Design the back half of a car fragrance robot's head, which must come off undamaged for a battery change. Measure from the head's centre: X sideways, Y rearward, Z up.

- Front half: joins at Y 0 on a 51.6 x 39.6 mm rounded outline. Lip to Y 1.6, set in 0.8 mm; 1.9 mm holes at X ±14.5, Z 13.2. On the +X side, at Z 0, the lip's gate leaves a stub 3 mm wide that reaches Y 2.1.
- Frame: ears at X ±19.6 with barbs reaching X ±20.5, 3.2 mm high, centred on Z −2.2. Their front faces are at Y −6.8, sloped 12°.
- Cell: its foam pad ends at Y 16.6, centre Z −3.8, and wants 0.5 mm of squeeze.
- Circuit board: underside Z 5.5, rear edge Y 19.4, needs support.
- USB-C socket: 8.94 x 3.26 mm, centre Z 8.13, mouth Y 20.6. Plug grips reach 12.35 x 6.5 mm.
- Shared seam holes: 6.4 mm button, 27.6 mm neck, 2.4 mm antenna sockets from X ±9.6, Z 19.3, leaning out 16°.
- Neck: a lug on each side reaches X ±15 and Y ±3.1, 1.2 mm thick from Z −15.7 up. The two halves must keep the lugs from pulling out.

100,000 a year; sun and gloss.

The shell must hold without visible screws and still open, so two latch arms reach forward past the seam and drop over the barbs. Each is free for 11.8 mm, 1.6 mm thick at its root, and bends 0.7 mm. The strain is 1.5 x 1.6 x 0.7 / 11.8² = 1.2%, which ABS stands for the few openings in a product's life. A 12° catch has a slope of 0.21, less than the friction of 0.25 to 0.3 usual for the frame's polypropylene, so it can lock when a blade prises the seam. The frame's designer is therefore asked to slope the barbs' front faces 30° (0.58) from their tips. To suit, the front edges of the arms' windows lie at Y −7.28, 0.26 mm further forward than 12° would need. The barbs must change before this piece is made: on 12° barbs the catch can still lock, and the foam can push the seam open by 0.34 mm instead of 0.08 mm. Whether the catch then lets go undamaged has to be tested. Two notches under the cheeks admit the blade.

Pins of 1.7 mm and a 0.7 mm skin over the front half's lip align the seam.

Upright ribs end at Y 16.1 and press the foam by 0.5 mm. Ramps on them lift the board's rear edge to its height.

The port is 9.6 x 3.9 mm, with a funnel inside that leads the socket in as the shell closes. A shallow relief of 13 x 7.2 mm outside takes the plug's grip. The piece is injection moulded in ABS and lacquered, with 1.8 mm walls.

The part in build123d (millimetres):

```python
"""Rear shell."""

import functools
import math
from build123d import *

DRAFT = 0.7
SLOPE = math.tan(math.radians(DRAFT))
PLAY, LEAD_IN = 0.1, 0.3  # clearance a side between moulded pieces, and their chamfers
HEAD_W, HEAD_H, HEAD_FULLNESS = 51.6, 39.6, 2.7
FRONT = (-20.5, 34.6, 28.4, 3.2, 2.3)  # y of the end; its width, height and fullness; fullness in side view
REAR = (21.5, 22, 16, 2.7, 2.6)
WALL = 1.8
LAP_SKIN, LAP_H = 0.7, 1.6
LIP_GATE_W, GATE_STUB = 3, 0.5  # the front shell is gated on its lip, and the rear shell leaves room for the stub
PRY_X, PRY_W, PRY_H = 19.5, 3.5, 0.7  # notches under the cheeks, for a blade to open the head
RIB_T, RIB_ROOT = 1, 0.6  # ribs run in to RIB_ROOT under the outside
PIN_X = 14.5
PIN_Z = 13.2
PIN_D = 1.7
PIN_L = 3
PIN_POST_D = 2.3
LATCH_X, LATCH_Z, LATCH_W, LATCH_T, LATCH_ROOT_Y, LATCH_TIP_Y = 19.8, -2.2, 8, 1.3, 5, -9.5
LATCH_EYE, LATCH_BARB, LATCH_CATCH = 3.6, 0.7, 30  # the slope asked of the barbs' front faces, more than friction, so that the latches can let go when prised; the frame still has 12
NECK_TOP_D = 27.2
LUG_R, LUG_Z, LUG_T, LUG_ANGLE, KEEPER_X, KEEPER_T = 15, -15.7, 1.2, 24, 14.5, 1.3
LUG_PLAY, LUG_SIDE_PLAY = 0.2, 0.8  # the lugs only keep the neck from pulling off; no twist reaches the shells by them
ANTENNA_X = 9.6
ANTENNA_Z = 19.3
ANTENNA_LEAN = 16
ANTENNA_D = 2.2
ANTENNA_ROOT = 4.5
SOCKET_D = ANTENNA_D + 2 * PLAY
BUTTON_D = 6
BUTTON_PLAY = 0.2
BUTTON_FLOAT = 0.4
BUTTON_SEAT_Z = HEAD_H / 2 - WALL - 0.15 - BUTTON_FLOAT
WEB_Y = -6.8
WEB_T = 1.4
TOWER_WALL = 1.4
CATCH_PLAY = 0.08  # so that the latches click right home at any scatter; the cell's foam takes it up
CATCH_Y, CATCH_END_Y = WEB_Y - LATCH_BARB * math.tan(math.radians(LATCH_CATCH)) - CATCH_PLAY, WEB_Y + WEB_T + 0.5
TUBE_HEAD_D = 8.4
BOARD_Z = 5.5
BOARD_T = 1
BOARD_REAR_Y = 19.4
BOARD_TOP_Z = BOARD_Z + BOARD_T
USB_H = 3.26
USB_Y, USB_Z = BOARD_REAR_Y + 1.2, BOARD_TOP_Z + USB_H / 2
PORT_W, PORT_H, PORT_THROAT_Y = 9.6, 3.9, 20.25
PORT_RELIEF_W, PORT_RELIEF_H, PORT_RELIEF_R = 13, 7.2, 1  # for a Type-C plug's largest grip, 12.35 x 6.5
CELL_T = 7.5
CELL_Z = -3.8
CELL_RIB_X = 7.5
CELL_PAD_T = 2
CELL_PAD_SQUEEZE = 0.5
CRADLE_Y = TUBE_HEAD_D / 2 + TOWER_WALL
CELL_Y = CRADLE_Y + CELL_PAD_T - CELL_PAD_SQUEEZE
CELL_RIB_Y = CELL_Y + CELL_T + CELL_PAD_T - CELL_PAD_SQUEEZE
UP = (Align.CENTER, Align.CENTER, Align.MIN)
CUT, KEEP = Mode.SUBTRACT, Mode.INTERSECT


def forward(y):
    """The plane across the head at y that looks out of the face."""
    return Plane((0, y, 0), x_dir=(1, 0, 0), z_dir=(0, -1, 0))


def backward(y):
    """The plane across the head at y that looks to the rear."""
    return Plane((0, y, 0), x_dir=(-1, 0, 0), z_dir=(0, 1, 0))


def pair(x, y):
    return [(-x, y), (x, y)]


def grown(size, length):
    """The size at the root of a drafted feature that ends at this size."""
    return size + 2 * SLOPE * length


def oval(width, height, fullness, count=32):
    """A rounded-box outline: fullness 2 is an ellipse, more is squarer."""
    points = []
    for k in range(count):
        c, s = math.cos(2 * math.pi * k / count), math.sin(2 * math.pi * k / count)
        reach = (abs(c) ** fullness + abs(s) ** fullness) ** (-1 / fullness)
        points.append(Vector(width / 2 * reach * c, height / 2 * reach * s))
    return Face(Wire([Edge.make_spline(points, periodic=True, parameters=list(range(count + 1)))]))


def seam_oval(inset):
    return oval(HEAD_W - 2 * inset, HEAD_H - 2 * inset, HEAD_FULLNESS)


@functools.cache
def head_form(half, inset=0.0, past=0.0):
    """One half of the head as a solid, inset under its outside and run on past the seam."""
    end_y, end_w, end_h, end_fullness, side_fullness = half
    way, depth = math.copysign(1, end_y), abs(end_y) - inset
    rows = [(-past, 0)] if past else []
    for k in range(14):
        c, s = math.cos(math.radians(6.7 * k)), math.sin(math.radians(6.7 * k))
        reach = (c**side_fullness + s**side_fullness) ** (-1 / side_fullness)
        rows.append((depth * reach * s, 1 - reach * c))
    with BuildPart() as form:
        for along, closed in rows:
            less = 2 * (inset + SLOPE * along * (1 - closed))
            with BuildSketch(forward(way * along)):
                add(oval(HEAD_W + (end_w - HEAD_W) * closed - less, HEAD_H + (end_h - HEAD_H) * closed - less,
                         HEAD_FULLNESS + (end_fullness - HEAD_FULLNESS) * closed))
        loft()
    return form.part


def antenna_root(side):
    """Where an antenna leaves the crown: Z along the spring, X outward."""
    return Rot(0, 0, 90 - 90 * side) * Pos(ANTENNA_X, 0, ANTENNA_Z) * Rot(0, ANTENNA_LEAN, 0)


def seam_ribs(half):
    """Ribs that both shells have at the seam: two back the antenna springs, two keep the neck's lugs."""
    start = backward if half is FRONT else forward
    length = abs(half[0])
    lean, below = math.radians(ANTENNA_LEAN), (ANTENNA_ROOT + RIB_T) / 2
    with BuildPart() as ribs:
        with BuildSketch(start(half[0])):
            for side in (-1, 1):
                with Locations((side * (ANTENNA_X - below * math.sin(lean)), ANTENNA_Z - below * math.cos(lean))):
                    Rectangle(grown(1.3 * RIB_T, length), grown(2 * below, length), rotation=-side * ANTENNA_LEAN)
            with Locations(*pair(KEEPER_X, LUG_Z - 0.6)):
                Rectangle(grown(KEEPER_T, length), grown(6, length))
        extrude(amount=length, taper=DRAFT)
        # slots for the lugs, flared toward the seam
        with BuildSketch(Plane.YZ):
            end, gap = LUG_R * math.sin(math.radians(LUG_ANGLE / 2)) + LUG_SIDE_PLAY, LUG_T / 2 + LUG_PLAY
            with Locations((0, LUG_Z + LUG_T / 2)):
                Rectangle(2 * end, 2 * gap)
                RegularPolygon(gap + 2 * LEAD_IN, 4)
        extrude(amount=LUG_R + 0.5, both=True, mode=CUT)
    return ribs.part


def seam_holes():
    """The holes that the two shells share: neck, button and antennae."""
    with BuildPart() as holes:
        with Locations((0, 0, -HEAD_H / 2 - 1)):
            Cylinder(NECK_TOP_D / 2 + 2 * PLAY, 6, align=UP)
        with Locations((0, 0, BUTTON_SEAT_Z - 1)):
            Cylinder(BUTTON_D / 2 + BUTTON_PLAY, 5, align=UP)
        with Locations(*(antenna_root(side) * Pos(0, 0, -ANTENNA_ROOT) for side in (-1, 1))):
            Cylinder(SOCKET_D / 2, ANTENNA_ROOT, align=UP)
        with Locations(*(antenna_root(side) * Pos(0, 0, -LEAD_IN) for side in (-1, 1))):
            Cone(SOCKET_D / 2, SOCKET_D / 2 + 1, 1.2, align=UP)
    return holes.part


def pin_bosses(half, diameter):
    """Two posts under the crown that meet at the seam, each tied to the wall."""
    start = backward if half is FRONT else forward
    length = abs(half[0])
    with BuildPart() as bosses:
        with BuildSketch(start(half[0])):
            with Locations(*pair(PIN_X, PIN_Z)):
                Circle(grown(diameter, length) / 2)
        extrude(amount=length, taper=DRAFT)
        with BuildSketch(start(half[0])):
            for side in (-1, 1):
                with Locations((side * (PIN_X + 1.5), PIN_Z + 2.6)):
                    Rectangle(grown(RIB_T, length), 6, rotation=-side * 30)
        extrude(amount=length - LAP_H - 0.5, taper=DRAFT)
    return bosses.part


def charging_port():
    """The opening for the USB-C socket, and the shallow relief for the plug's grip."""
    with BuildPart() as port:
        with BuildSketch(backward(PORT_THROAT_Y)):
            with Locations((0, USB_Z)):
                SlotOverall(PORT_W, PORT_H)
        extrude(amount=2)
        with BuildSketch(backward(USB_Y + 0.2)):
            with Locations((0, USB_Z)):
                RectangleRounded(PORT_RELIEF_W, PORT_RELIEF_H, PORT_RELIEF_R)
        extrude(amount=2)
    return port.part


def pry_notches():
    with BuildPart() as notches:
        with BuildSketch(backward(0)):
            with Locations(*pair(PRY_X, -HEAD_H / 2 + 2)):
                Rectangle(PRY_W, 10)
        extrude(amount=PRY_H)
    return notches.part


def latch_eyes():
    """The windows of the two latches, which drop over the frame's barbs."""
    with BuildPart() as eyes:
        with BuildSketch(backward(CATCH_Y)):
            with Locations(*pair(LATCH_X + 4, LATCH_Z)):
                Rectangle(10, LATCH_EYE)
        extrude(amount=CATCH_END_Y - CATCH_Y)
    return eyes.part


back = REAR[0]
with BuildPart() as latches:
    with BuildSketch(forward(back)):
        with Locations(*pair(LATCH_X + LATCH_T / 2, LATCH_Z)):
            Rectangle(grown(LATCH_T, back - WEB_Y), grown(LATCH_W, back - WEB_Y))
    extrude(amount=back - LATCH_TIP_Y, taper=DRAFT)
    tips = latches.edges().filter_by(Axis.Z).group_by(Axis.Y)[0]
    chamfer(tips.sort_by(lambda edge: abs(edge.center().X))[:2], 2 * LEAD_IN)
    add(latch_eyes(), mode=CUT)
with BuildPart() as fittings:
    add(seam_ribs(REAR))
    add(pin_bosses(REAR, PIN_POST_D))
    add(latches.part)
    # gussets behind the latches
    with BuildSketch(forward(back)):
        with Locations(*pair(LATCH_X + 3.5, LATCH_Z)):
            Rectangle(6, grown(RIB_T, back))
    extrude(amount=back - LATCH_ROOT_Y, taper=DRAFT)
    # ribs that press the cell into its cradle; the upright ones lift the board's rear edge by a ramp and carry it
    with BuildSketch(forward(back)):
        with Locations(*pair(CELL_RIB_X, BOARD_Z - 12)):
            Rectangle(grown(RIB_T, back - CELL_RIB_Y), 24)
    extrude(amount=back - CELL_RIB_Y, taper=DRAFT)
    with BuildSketch(Plane.YZ):
        with Locations((CELL_RIB_Y, BOARD_Z)):
            RegularPolygon(1, 4)
    extrude(amount=CELL_RIB_X + RIB_T, both=True, mode=CUT)
    with BuildSketch(forward(back)):
        with Locations((0, CELL_Z - 4), (0, CELL_Z + 4)):
            Rectangle(2 * CELL_RIB_X, grown(RIB_T, back - CELL_RIB_Y))
    extrude(amount=back - CELL_RIB_Y, taper=DRAFT)
    add(head_form(REAR, RIB_ROOT, 1), mode=KEEP)
with BuildPart() as pins:
    with BuildSketch(forward(0)):
        with Locations(*pair(PIN_X, PIN_Z)):
            Circle(PIN_D / 2)
    extrude(amount=PIN_L - 0.4, taper=DRAFT)
    extrude(pins.faces().group_by(Axis.Y)[0], amount=0.4, taper=35)
with BuildPart() as arms:
    add(latches.part)
    split(bisect_by=forward(1))
with BuildPart() as shell:
    add(head_form(REAR))
    add(head_form(REAR, WALL, 1), mode=CUT)
    with BuildSketch(backward(0)):
        add(seam_oval(LAP_SKIN))
    extrude(amount=LAP_H + 0.2, mode=CUT)
    # room for the stub of the front shell's gate
    with BuildSketch(forward(0)):
        add(seam_oval(LAP_SKIN))
        with Locations((HEAD_W / 2, 0)):
            Rectangle(3 * WALL, LIP_GATE_W + 1, mode=KEEP)
    extrude(amount=-(LAP_H + GATE_STUB + PLAY), mode=CUT)
    add(fittings.part)
    add(arms.part)
    add(pins.part)
    add(seam_holes(), mode=CUT)
    add(charging_port(), mode=CUT)
    # a funnel leads the socket into the port
    with BuildSketch(forward(PORT_THROAT_Y)):
        with Locations((0, USB_Z)):
            SlotOverall(PORT_W, PORT_H)
    extrude(amount=1.3, taper=-40, mode=CUT)
    add(pry_notches(), mode=CUT)

result = shell.part
```
